- Job: close the rear middle of a mobile robot's hull and hold its switches and rear lidar.
- Datum: hull middle at floor level; this end looks to −y, z up.
- Outer surface bowed, furthest out at y −332, z 135; top at z 266.
- Deck: 3 mm sheet, flush with the top, its edge at y −220 resting on this part. Under the edge of its opening for the leg, a 5.5 mm gap lets air out.
- Floor plate: ends at y −286, z 70 to 76.
- Corner sections at x ±167, with backing strips 3.2 mm under the outer surface for bonding.
- Key switch and charging socket: 22 mm threads, 29 mm heads, at x ±138, z 165, seated at y −318.
- Two push buttons: 16 mm threads, 19 mm heads, at x ±138, z 100, seated at y −316. They must not be pressed by accident.
- Lidar, 38 x 38 x 35 mm, standing at y −310, z 203, screws 48 mm apart. It must see the half circle outside.
- Rubber contact edge, 20 mm high, bonded along z 135; its cable enters at x −120.
- Battery and electronics behind it give off some heat. The battery reaches out to y −286 over x ±110, and up to z 212.
- 40 a year.

Tough resin, printed and painted, gives this curved piece without a mould. The 3 mm wall leaves 0.2 mm for glue over the corners' strips.

The lidar stands in a niche 64 mm wide, open above and outward, with its 3 mm back wall 20 mm behind the lidar's centre and 1 mm clear of the battery. That frees the half circle and keeps the lidar within the hull's length. The hull slopes inward at this height, so a ledge 10 mm thick reaches out under the whole base. It has two screw pilots and a 6 mm cable hole.

Switch and socket sit in 36 mm recesses, the push buttons in 24 mm ones. The buttons' heads therefore lie below the surface, and a passing leg does not press them. Each unit clamps on a 4 mm panel at the bottom of its recess. Twelve upright slots, 5 x 36 mm, let cool air in below the contact edge; the warm air rises and leaves through the gap under the deck, round the leg. A 5 mm hole takes the edge's cable.

The part in FreeCAD (millimetres):

```python
"""Hull tail. Drawn about the hull's middle at floor level, with its outer side to -y and z up."""

import math
import FreeCAD as App
import Part
from FreeCAD import Vector

TAPPING_PILOT = 2.3
FAR = 900  # beyond any piece

SHEET_3 = 3
BASE_TOP = 266
BASE_SIDE = 263
BASE_WALL = 3
HULL = ((0, 332, 50, 266, 80, 38), (100, 330, 50, 266, 80, 38), (175, 325, 50, 266, 78, 38), (212, 319, 52, 266, 74, 39), (235, 311, 55, 262, 72, 40), (250, 302, 59, 252, 69, 41), (BASE_SIDE, 292, 65, 235, 66, 42))
HULL_WIDEST = 135
NOSE_X = 167
BROW_Z, BROW_SHIFT = 243, (1.7, 0.35)  # above this line the ends are set back and down
DECK_X = 226
DECK_Y = 220
FLOOR_Z, FLOOR_X, FLOOR_Y = 70, 228, 286  # floor plate
PANEL_T = 4
PANEL_UNITS, PANEL_Y = ((-138, 165), (138, 165)), 318  # main switch and charging socket in the tail
RELEASES, RELEASE_Y = ((-138, 100), (138, 100)), 316  # buttons in the tail that lift the brakes of the wheels, and of leg and waist
# rear lidar, in a niche of the tail, from where it sees the half circle behind
LIDAR_D, LIDAR_Y, LIDAR_Z, LIDAR_APART = 38, 310, 203, 48
NICHE, NICHE_BACK = 32, 290
EDGE_LEAD = 120  # lead of the contact edge across the tail, on its widest line


def even(rows):
    """Rows at even steps, on curves that pass through the given ones and never overshoot them."""
    steps = [math.hypot(b[0] - a[0], max(abs(v - u) for u, v in zip(a[1:5], b[1:5]))) for a, b in zip(rows, rows[1:])]
    rates = [[(v - u) / h for u, v in zip(a, b)] for a, b, h in zip(rows, rows[1:], steps)]
    slopes = [rates[0], *([2 * p * q / (p + q) if p * q > 0 else 0 for p, q in zip(a, b)] for a, b in zip(rates, rates[1:])), rates[-1]]
    out, count = [], min(max(round(sum(steps) / 15), 14), 40)
    for i in range(count):
        s, k = i * sum(steps) / (count - 1), 0
        while k < len(steps) - 1 and s > steps[k]:
            s, k = s - steps[k], k + 1
        t, h = s / steps[k], steps[k]
        out.append([(1 + 2 * t) * (1 - t) ** 2 * a + t * (1 - t) ** 2 * h * p + t * t * (3 - 2 * t) * b + t * t * (t - 1) * h * q for a, b, p, q in zip(rows[k], rows[k + 1], slopes[k], slopes[k + 1])])
    return out


def laid(rows, wall):
    """The rows to loft through: drawn in by the wall, and run past at the ends."""
    if wall:
        near = [(rows[max(k - 1, 0)], rows[min(k + 1, len(rows) - 1)]) for k in range(len(rows))]
        rows = [(r[0], *(r[i] + wall * math.hypot(1, (b[i] - a[i]) / (b[0] - a[0])) * (1 if i % 2 else -1) for i in range(1, 5)), *r[5:]) for r, (a, b) in zip(rows, near)]
        first, last = rows[0], rows[-1]
        rows = [(first[0] - 0.5, *first[1:]), *rows[1:-1], (last[0] + 0.5, *last[1:])]
    return even(rows)


def block(x0, x1, y0, y1, z0, z1):
    return Part.makeBox(x1 - x0, y1 - y0, z1 - z0, Vector(x0, y0, z0))


def rods(y, points, diameter):
    """Round posts that run from y out to -y, at points (x, z)."""
    return [Part.makeCylinder(diameter / 2, FAR, Vector(x, y, z), Vector(0, -1, 0)) for x, z in points]


def bore(x, y, z, diameter, depth):
    """A round hole that goes down from a point."""
    return Part.makeCylinder(diameter / 2, depth, Vector(x, y, z), Vector(0, 0, -1))


def hull_outline(x, y0, y1, z0, z1, top, low, mid):
    """The hull's section: flat top and bottom, and bowed ends that are widest at mid."""
    k, edges = 0.6, []
    upper, lower = (z1, top), (z0, low)
    for y, s, ends in ((y1, 1, (upper, lower)), (y0, -1, (lower, upper))):
        for (z, run), way in zip(ends, (1, -1)):
            poles = [Vector(x, y - s * run, z), Vector(x, y - s * run * (1 - k), z), Vector(x, y, mid + (z - mid) * k), Vector(x, y, mid)]
            bow = Part.BezierCurve()
            bow.setPoles(poles[::way])
            edges.append(bow.toShape())
        z, run = ends[1]
        edges.append(Part.LineSegment(Vector(x, y - s * run, z), Vector(x, y0 + y1 - y + s * run, z)).toShape())
    return Part.Wire(edges)


def hull(wall=0.0):
    rows = [(x, -half, half, low, top, a - wall, b - wall, HULL_WIDEST) for x, half, low, top, a, b in HULL]
    rows = [(-r[0], *r[1:]) for r in rows[:0:-1]] + rows
    return Part.makeLoft([hull_outline(*row) for row in laid(rows, wall)], True, False, False, 8)


def hull_end(outer):
    """The middle of the end that looks to -y, open below and for the deck, which lies on a ledge."""
    ledge = block(-DECK_X - 6, DECK_X + 6, -DECK_Y - 8, DECK_Y + 8, BASE_TOP - 7, BASE_TOP + 5)
    end = outer.common(block(-NOSE_X, NOSE_X, -FAR, 0, 0, FAR))
    end = end.cut(hull(BASE_WALL).cut(ledge))
    end = end.cut(block(-DECK_X - 0.5, DECK_X + 0.5, -DECK_Y - 0.5, DECK_Y + 0.5, BASE_TOP - SHEET_3, FAR))
    end = end.cut(block(-DECK_X + 10, DECK_X - 10, 6 - DECK_Y, DECK_Y - 6, BASE_TOP - 20, FAR))
    return end.cut(block(-FLOOR_X - 2, FLOOR_X + 2, -FLOOR_Y - 11, FLOOR_Y + 11, 0, FLOOR_Z - 1))


def brow(outer):
    """What is taken off above the brow's line."""
    front = -DECK_Y - 12
    above = block(-FAR / 2, FAR / 2, front - 120, front, BROW_Z, BASE_TOP + 5)
    return above.cut(outer.translated(Vector(0, BROW_SHIFT[0], -BROW_SHIFT[1])))


def vent(x, z, length, width, y, depth):
    """An upright slot that goes from y out to -y."""
    r, h = width / 2, (length - width) / 2
    a, b = Vector(x + r, y, z - h), Vector(x + r, y, z + h)
    c, d = Vector(x - r, y, z + h), Vector(x - r, y, z - h)
    wire = Part.Wire([
        Part.LineSegment(a, b).toShape(),
        Part.Arc(b, Vector(x, y, z + h + r), c).toShape(),
        Part.LineSegment(c, d).toShape(),
        Part.Arc(d, Vector(x, y, z - h - r), a).toShape(),
    ])
    return Part.Face(wire).extrude(Vector(0, -depth, 0))


outer = hull()
pads = [
    *rods(PANEL_T - PANEL_Y, PANEL_UNITS, 44),
    *rods(PANEL_T - RELEASE_Y, RELEASES, 30),
    block(-NICHE - 3, NICHE + 3, -FAR, 3 - NICHE_BACK, LIDAR_Z - 11, FAR),
]
within = hull(BASE_WALL / 2)
tail = hull_end(outer)
for pad in pads:
    tail = tail.fuse(pad.common(within))
tail = tail.cut(brow(outer))

# the lidar's ledge, whose top is cut level with the niche's floor
front = -LIDAR_Y - LIDAR_D / 2 - 2
ledge = block(1 - NICHE, NICHE - 1, front, -LIDAR_Y, LIDAR_Z - 10, LIDAR_Z + 10)
corners = [e for e in ledge.Edges if e.BoundBox.YMax < front + 1 and e.BoundBox.ZLength > 10]
tail = tail.fuse(ledge.makeFillet(10, corners))
tail = tail.cut(block(-NICHE, NICHE, -FAR, -NICHE_BACK, LIDAR_Z, FAR))
for s in (-1, 1):
    tail = tail.cut(bore(s * LIDAR_APART / 2, -LIDAR_Y, LIDAR_Z, TAPPING_PILOT, 9))
tail = tail.cut(bore(0, -LIDAR_Y, LIDAR_Z, 6, 12))

holes = [
    *rods(-PANEL_Y, PANEL_UNITS, 36),
    *rods(5 - PANEL_Y, PANEL_UNITS, 22.3),
    *rods(-RELEASE_Y, RELEASES, 24),
    *rods(5 - RELEASE_Y, RELEASES, 16.3),
    *rods(-PANEL_Y, [(-EDGE_LEAD, HULL_WIDEST)], 5),
]
for hole in holes:
    tail = tail.cut(hole)

# vents
tail = tail.cut([vent((i - 5.5) * 14, 102, 36, 5, -FLOOR_Y - 20, 40) for i in range(12)])

result = tail
Part.show(result)
```
